Under each rear rotor of a spraying drone hangs a spinning-disc sprayer. This part carries it and folds up level for transport, by hand, through 90°.

Measure from the pivot, with the part level. The pivot is an M5 bolt across two cheeks 31.4 mm apart; a rubber washer, 22 mm across and squeezed to 1.2 mm, lies against each. Between the cheeks, 12 mm above the pivot and 8.5 mm to the side away from the motor, a rib stops the part when it hangs straight down. The spray motor is 52 mm across. Its mounting face is 139 mm from the pivot and its axis 7 mm below, with four M3 threads on a 42 mm circle. Its cable leaves from the middle of that face and must come out on top, about 27 mm from the pivot. An 8 mm liquid hose runs below to an inlet 34 mm under the motor's axis.

The hanging weight gives 0.5 N·m about the pivot, and the washers must hold it. Chemical mist, vibration, 0 to 40 °C. Quantity: 2,000 a year.

The cable wants a way through the middle and the motor a round face, so the stalk is a tube. I mould it in PA6-GF30 for stiffness. It is 29 mm across, and the bore tapers by 0.5° a side for its side core, which leaves 2 mm of wall at the motor and 3 mm at the inner end. A 52 mm flange, 2.6 mm thick with four gussets, takes the motor. Its screws lie outside the tube, where a driver reaches them. A 12 mm hole on top lets the cable out.

The knuckle is 29 mm wide, which leaves 1.2 mm for each squeezed washer. It is hollowed from both sides to a 3 mm web, so it doesn't sink, but keeps a rim on which the washers grip. About 120 N of clamping should hold 1.3 N·m against the 0.5 needed.

A second, smaller tube underneath guides the hose, with a bell mouth toward the pivot so that the hose isn't nicked when the stalk folds.

The model, in CadQuery:

```python
"""Nozzle stalk. About its pivot, lying toward -x."""

import math
import cadquery as cq

X, Y, Z = cq.Vector(1, 0, 0), cq.Vector(0, 1, 0), cq.Vector(0, 0, 1)
SIDES = (-1, 1)
CLEAR = {3: 3.4, 4: 4.5, 5: 5.5, 6: 6.6, 8: 9}  # ISO 273 medium


def sin(angle):
    return math.sin(math.radians(angle))


def cos(angle):
    return math.cos(math.radians(angle))


def tan(angle):
    return math.tan(math.radians(angle))


def polar(radius, angle):
    return radius * cos(angle), radius * sin(angle)


STALK_DROP, STALK_D, STALK_L, STALK_WALL, STALK_FLANGE, KNUCKLE_W = 7, 29, 139, 2.5, 2.6, 29
STALK_LEAD = -27  # where the motor's lead leaves
SPRAY_MOTOR_D = 52
FEED_DROP, FEED_X, HOSE_D = 23, (-103, -28), 8
STALK_SCREWS = [polar(21, 45 + 90 * k) for k in range(4)]


def outline(corners):
    """A wire through corners (u, v), or (u, v, radius) where rounded."""
    wire = cq.Wire.makePolygon([cq.Vector(*c[:2]) for c in corners], close=True)
    for corner in corners:
        if len(corner) > 2:
            at = cq.Vector(*corner[:2])
            vertex = min(wire.Vertices(), key=lambda v: (v.Center() - at).Length)
            wire = wire.fillet2D(corner[2], [vertex])
    return wire


def drafted(corners, start, end, draft):
    """An outline in XZ, lofted from start to end toward -y, narrowing by its draft."""
    wire = outline(corners)
    narrow = wire.offset2D(-abs(end - start) * tan(draft), "intersection")[0]
    solid = cq.Solid.makeLoft([wire.translate(Z * start), narrow.translate(Z * end)])
    return cq.Workplane(obj=solid.moved(cq.Location(cq.Plane.named("XZ"))))


def boss(d, at, way, length, draft=0):
    """A round boss or pocket that narrows by its draft."""
    at = cq.Vector(*at)
    if draft:
        solid = cq.Solid.makeCone(d / 2, d / 2 - length * tan(draft), length, at, way)
    else:
        solid = cq.Solid.makeCylinder(d / 2, length, at, way)
    return cq.Workplane(obj=solid)


r = STALK_D / 2
axis = cq.Workplane("XZ", origin=(0, 0, -STALK_DROP))
stalk = (
    axis.polyline([
        (-16, 0),
        (-16, r),
        (-STALK_L + STALK_FLANGE, r),
        (-STALK_L + STALK_FLANGE - 0.4, SPRAY_MOTOR_D / 2),
        (-STALK_L, SPRAY_MOTOR_D / 2),
        (-STALK_L, 0),
    ])
    .close()
    .revolve(360, (0, 0, 0), (1, 0, 0))
)

rib = (
    cq.Workplane("XZ", origin=(0, 0, -STALK_DROP))
    .polyline([
        (-STALK_L + 24, r - 1),
        (-STALK_L + 6, SPRAY_MOTOR_D / 2 - 1),
        (-STALK_L + 1, SPRAY_MOTOR_D / 2 - 1),
        (-STALK_L + 1, r - 1),
    ])
    .close()
    .extrude(1.2, both=True)
)
for k in range(4):
    stalk = stalk.union(rib.rotate((0, 0, -STALK_DROP), (1, 0, -STALK_DROP), 90 * k))

knuckle = drafted(
    [(-18, -STALK_DROP - r + 1), (12, -STALK_DROP - r + 1, 11), (12, 11, 10), (-18, 6.5)],
    0, KNUCKLE_W / 2, 1,
)
pocket = drafted(
    [(-15.5, -STALK_DROP - r + 3.8, 1), (5, -STALK_DROP - r + 3.8, 6), (9.8, -6, 1), (3, -10.4),
     (-4, -10.4), (-10.4, -4), (-10.4, 4.8, 1), (-15.5, 4, 1)],
    KNUCKLE_W / 2, 1.5, 1,
)
groove = (
    cq.Workplane("XY")
    .polyline([(5.2, 1.5), (7.4, 1.5), (7.6, KNUCKLE_W / 2), (5, KNUCKLE_W / 2)])
    .close()
    .revolve(360, (0, 0, 0), (0, 1, 0))
)
stalk = stalk.union(knuckle).union(knuckle.mirror("XZ"))
for tool in (pocket, groove):
    stalk = stalk.cut(tool).cut(tool.mirror("XZ"))

feed = (FEED_X[0], 0, -STALK_DROP - FEED_DROP)
feed_end = (FEED_X[1], 0, -STALK_DROP - FEED_DROP)
feed_l = FEED_X[1] - FEED_X[0]
stalk = (
    stalk.union(boss(HOSE_D + 6, feed, X, feed_l))
    .union(boss(HOSE_D + 7.5, feed, X, 12))
    .union(boss(HOSE_D + 7.5, feed_end, -X, 12))
    .union(
        cq.Workplane("XY", origin=feed)
        .box(feed_l, 2.4, FEED_DROP, centered=(False, True, False))
    )
    .cut(boss(HOSE_D + 0.6, feed, X, feed_l, -0.5))
    .cut(boss(HOSE_D + 4.5, feed_end, -X, 10, 9))  # a bell mouth for the hose
    .cut(boss(STALK_D - 2 * STALK_WALL + 1, (-STALK_L, 0, -STALK_DROP), X, STALK_L - 19, 0.5))
)
for s in SIDES:
    stalk = stalk.cut(boss(5.2, (0, 0, 0), Y * s, KNUCKLE_W / 2, -0.6))

for y, z in STALK_SCREWS:
    stalk = stalk.cut(boss(CLEAR[3], (-STALK_L, y, z - STALK_DROP), X, 3))
stalk = stalk.cut(boss(12, (STALK_LEAD, 0, STALK_D / 2 - STALK_DROP), -Z, 6))

result = stalk
```
